The three-tine jaw of a small grapple turns on this part, which is its central tine and carries the two outer ones.

Positions are in mm from the jaw's pivot, x toward the back of the tine and y up.
- Pivot: a 5.95 mm pin, with 9.4 mm between the sleeves beside it.
- Drive: a 5.95 mm pin at (0.8, 14), between two links 8.9 mm apart. They pull or push with up to 375 N.
- Outer tines: M3 screws at (-1.2, -14) and (-1.2, -53.7), each inside 7.45 mm spacers on both sides. The spacers' ends are 5.5 mm apart and must be located.
- Tip: at about (-29, -92), with up to 54 N on it. The gripping edge faces -x and must stop logs rolling.
- Shut, a round eye of 4.75 mm radius stands at (-11.9, -1) and must not touch; a boss of the same radius, at (-15.9, -57.7), ends the travel.
- Room: 15 mm across.
- Light weight matters; wet sand; 2,000 a year.

A curved, toothed blade with a hub and a lever would take long to mill 2,000 times a year, so I die cast it. Aluminium A380 weighs well under half as much as zinc.

The body is 8.5 mm thick, which leaves 0.2 mm to each drive link. Faced pads widen the hub to 9 mm, so it has 0.4 mm of side play. Both pin bores are reamed to 6 mm. Counterbores of 7.5 mm, 1.5 mm deep on each side, locate the spacers and leave the 5.5 mm between their ends.

The drive eye has 3.5 x 8.5 = 30 mm² of metal beside its pin, so 375 N gives 13 MPa. The front of the hub is cut back in a shoulder below the pivot, to let the round eye come in.

Four toothed ribs hold the log. Their flanks taper 20 degrees a side, so one slide of the die can leave them all.

The model, in build123d:

```python
"""Middle tine. The origin is the upper tie screw, in one flat face; the jaw's pivot is at (1.2, 14), and z runs across the tine."""

import functools
import math
from build123d import *

BORE = 6
LEAD_IN = 0.3           # chamfer at the mouth of a bore
M3_CLEAR = 3.4
PILOT_D = 7.5           # counterbores round the tie screws, bare of paint: they locate the spacers, and take their shear
PILOT_DEPTH = 1.5
TINE_T = 8.5
TINE_R = 7.5
TIE_PITCH = 39.7
TIES = [(0, 0), (0, -TIE_PITCH)]
SHANK_LEAN = 4.5
BACK = [(6.2, -17), (7.4, -39), (0.3, -62), (-15.1, -76.1)]     # an arc through three points, and one that follows on
GRIP = [(-8.8, -16.2), (-8, -44), (-20.2, -71.1)]                             # one arc
KNEE_R = 6
TIP_BACK = [(-14.4, -75.5), (-20.3, -77.4), (-27.8, -78.3)]
TIP_GRIP = [(-18.6, -70.7), (-22.7, -74.8)]
TIP_R, TIP_STEP = 0.5, 0.25
RIB_LEVELS = [-6.5, -25.8, -46.4, -64.8]
RIB_H, RIB_TOP, RIB_FOOT = 1.8, 1.6, 4.4
RIB_TAPER = 20          # a side
TOOTH_PITCH, TOOTH_W, NOTCH_DEPTH, NOTCH_FLOOR = 2.25, 0.9, 1.1, 0.7
PIVOT = (1.2, 14)       # of the jaw
LEVER_EYE = (2, 28)
HUB_R, EYE_R = 7, 4.75
LEVER_ROOT = (5.7, 19.8)
SHOULDER = [(-5.2, 11), (-7, 7)]        # clears the round eye that stands in front of the hub when the grapple is shut
HUB_L = 9               # over the middle tine's two faced pads, which the sleeves cover
DRAFT = 1.5
EDGE_R = 0.4
BLEND_R = 1             # in the corner at the lever's root
TINE_PARTING = 0.7      # from the tine's face on z = 0
PIVOT_BOSS_D = 10


def polar(centre, radius, angle):
    return Vector(centre) + Vector(radius, 0).rotate(Axis.Z, angle)


def heading(a, b):
    return math.degrees(math.atan2(Vector(b).Y - Vector(a).Y, Vector(b).X - Vector(a).X))


def tangent(point, centre, radius, side):
    """Where a line from the point touches the circle; side 1 is counter-clockwise from the point's direction."""
    return polar(centre, radius, heading(centre, point) + side * math.degrees(math.acos(radius / (Vector(point) - Vector(centre)).length)))


def nearest(vertices, *points):
    return [vertices.sort_by_distance(Vector(p))[0] for p in points]


def faces_at(part, *heights):
    return [f for f in part.faces().filter_by(Plane.XY) if any(abs(f.center().Z - z) < 1e-4 for z in heights)]


def drafted(outline, low, parting, high, edge=EDGE_R, draft=DRAFT):
    """A cast slab that is widest at the die's parting, with rounded edges."""
    with BuildPart() as slab:
        section = Pos(Z=parting) * outline.face()
        for depth, way in ((high - parting, 1), (parting - low, -1)):
            prism = Solid.extrude(section, (0, 0, way * depth))
            add(prism.draft(prism.faces().filter_by(Plane.XY, reverse=True), Plane((0, 0, parting), z_dir=(0, 0, way)), draft))
        if edge:
            fillet([e for f in faces_at(slab.part, low, high) for e in f.edges()], edge)
    return slab.part


def lead_ins(d, low, high, size=LEAD_IN):
    """A through hole with a chamfer at each mouth, to be taken away."""
    r = d / 2
    with BuildPart() as hole:
        with BuildSketch(Plane.XZ):
            Polygon((0, low - 0.2), (r + size + 0.2, low - 0.2), (r, low + size), (r, high - size), (r + size + 0.2, high + 0.2), (0, high + 0.2), align=None)
        revolve(axis=Axis.Z)
    return hole.part


def boss(d, low, parting, high):
    """A round cast boss with flat ends."""
    return drafted(Sketch([Face(Wire.make_circle(d / 2))]), low, parting, high, edge=0)


SHANK_BACK, SHANK_GRIP = polar((0, 0), TINE_R, -SHANK_LEAN), polar((0, 0), TINE_R, 180 - SHANK_LEAN)


def blade_line():
    """Back and gripping edge, from the upper tie screw down."""
    with BuildLine() as blade:
        Line(SHANK_BACK, BACK[0])
        belly = ThreePointArc(*BACK[:3])
        TangentArc(*BACK[2:], tangent=belly % 1)
        Line(BACK[-1], GRIP[-1])
        ThreePointArc(*GRIP[::-1])
        Line(GRIP[0], SHANK_GRIP)
    return blade.line


def middle_tine_outline():
    """The blade, run on to the hub at the pivot and to the lever's eye."""
    hub_back = tangent(SHANK_BACK, PIVOT, HUB_R, 1)
    eye_back, eye_front = tangent(LEVER_ROOT, LEVER_EYE, EYE_R, 1), polar(LEVER_EYE, EYE_R, 170)
    with BuildSketch() as outline:
        with BuildLine():
            add(blade_line())
            Line(SHANK_BACK, hub_back)
            TangentArc(hub_back, LEVER_ROOT, tangent=hub_back - SHANK_BACK)
            Line(LEVER_ROOT, eye_back)
            ThreePointArc(eye_back, polar(LEVER_EYE, EYE_R, 90), eye_front)
            Polyline(eye_front, *SHOULDER, SHANK_GRIP)
        make_face()
        fillet(nearest(outline.vertices(), BACK[0], GRIP[0], *SHOULDER), KNEE_R)
        fillet(nearest(outline.vertices(), LEVER_ROOT), BLEND_R)
    return outline.sketch


def tip_outline():
    with BuildSketch() as outline:
        with BuildLine():
            ThreePointArc(*TIP_BACK)
            ThreePointArc(TIP_BACK[-1], *TIP_GRIP[::-1])
            Line(TIP_GRIP[0], TIP_BACK[0])
        make_face()
        fillet(nearest(outline.vertices(), TIP_BACK[-1]), TIP_R)
    return outline.sketch


def rib_places():
    """Each rib stands square on the gripping edge; its x points out of the tine."""
    places = []
    for level in RIB_LEVELS:
        edge = Edge.make_line(SHANK_GRIP, GRIP[0]) if level > GRIP[0][1] else Edge.make_three_point_arc(*GRIP)
        foot = edge.find_intersection_points(Axis((0, level, 0), (1, 0, 0)))[0]
        places.append(Pos(foot) * Rot(Z=heading((0, 0), edge.tangent_at(foot)) - 90))
    return places


RIB_W = 3 * TOOTH_PITCH + TOOTH_W


@functools.cache
def toothed_rib():
    """Its flanks lean in, so that one slide of the die leaves all four ribs."""
    lean, mouth = math.tan(math.radians(RIB_TAPER)), (TOOTH_PITCH - TOOTH_W) / 2
    root = (NOTCH_DEPTH / 2, RIB_TOP / 2 + lean * (RIB_H - NOTCH_DEPTH / 2))
    with BuildPart() as rib:
        with BuildSketch(Plane.XY.offset(TINE_T / 2)):
            with BuildLine():
                Polyline((RIB_H, 0), (RIB_H, RIB_TOP / 2), root)
                TangentArc(root, (-0.2, RIB_FOOT / 2), tangent=(-1, lean))
                Polyline((-0.2, RIB_FOOT / 2), (-1, RIB_FOOT / 2), (-1, 0))
                mirror(about=Plane.XZ)
            make_face()
        extrude(amount=RIB_W / 2, both=True)
        with BuildSketch(Plane.XZ):
            with Locations([(RIB_H, TINE_T / 2 + k * TOOTH_PITCH) for k in (-1, 0, 1)]):
                Polygon((0, mouth), (-NOTCH_DEPTH, NOTCH_FLOOR / 2), (-NOTCH_DEPTH, -NOTCH_FLOOR / 2), (0, -mouth), align=None)
        extrude(amount=RIB_FOOT, both=True, mode=Mode.SUBTRACT)
    return rib.part


def tine(outline):
    """Body, chisel tip and four toothed ribs; one flat face lies on z = 0."""
    with BuildPart() as body:
        add(drafted(outline, 0, TINE_PARTING, TINE_T))
        add(drafted(tip_outline(), TIP_STEP, TINE_PARTING, TINE_T - TIP_STEP, edge=0))
        with Locations(rib_places()):
            add(toothed_rib())
    return body.part


def pilots(hole):
    """The two counterbores in a tine's face on z = 0, with lead-ins at their mouths and at the screw holes, to be taken away."""
    r, floor = PILOT_D / 2, PILOT_DEPTH
    with BuildPart() as bore:
        with BuildSketch(Plane.XZ):
            Polygon((0, 0), (r + LEAD_IN, 0), (r, LEAD_IN), (r, floor), (hole / 2 + LEAD_IN, floor), (0, floor + hole / 2 + LEAD_IN), align=None)
        revolve(axis=Axis.Z)
    with BuildPart() as bores:
        with Locations(TIES):
            add(bore.part)
    return bores.part


HUB_FACES = (TINE_T - HUB_L) / 2, (TINE_T + HUB_L) / 2


@functools.cache
def middle_tine_body(stock=0.0):
    """As cast, it has stock on the pads of its hub."""
    blade, pads = tine(middle_tine_outline()), boss(PIVOT_BOSS_D, HUB_FACES[0] - stock, TINE_PARTING, HUB_FACES[1] + stock)
    with BuildPart() as body:
        add(blade)
        with Locations(PIVOT):
            add(pads)
    return body.part


with BuildPart() as part:
    add(middle_tine_body())
    for at, faces in ((PIVOT, HUB_FACES), (LEVER_EYE, (0, TINE_T))):
        with Locations(at):
            add(lead_ins(BORE, *faces), mode=Mode.SUBTRACT)
    with Locations(Location(), Pos(Z=TINE_T) * Rot(Y=180)):
        add(pilots(M3_CLEAR), mode=Mode.SUBTRACT)
    with Locations(TIES):
        Hole(M3_CLEAR / 2)

result = part.part
```
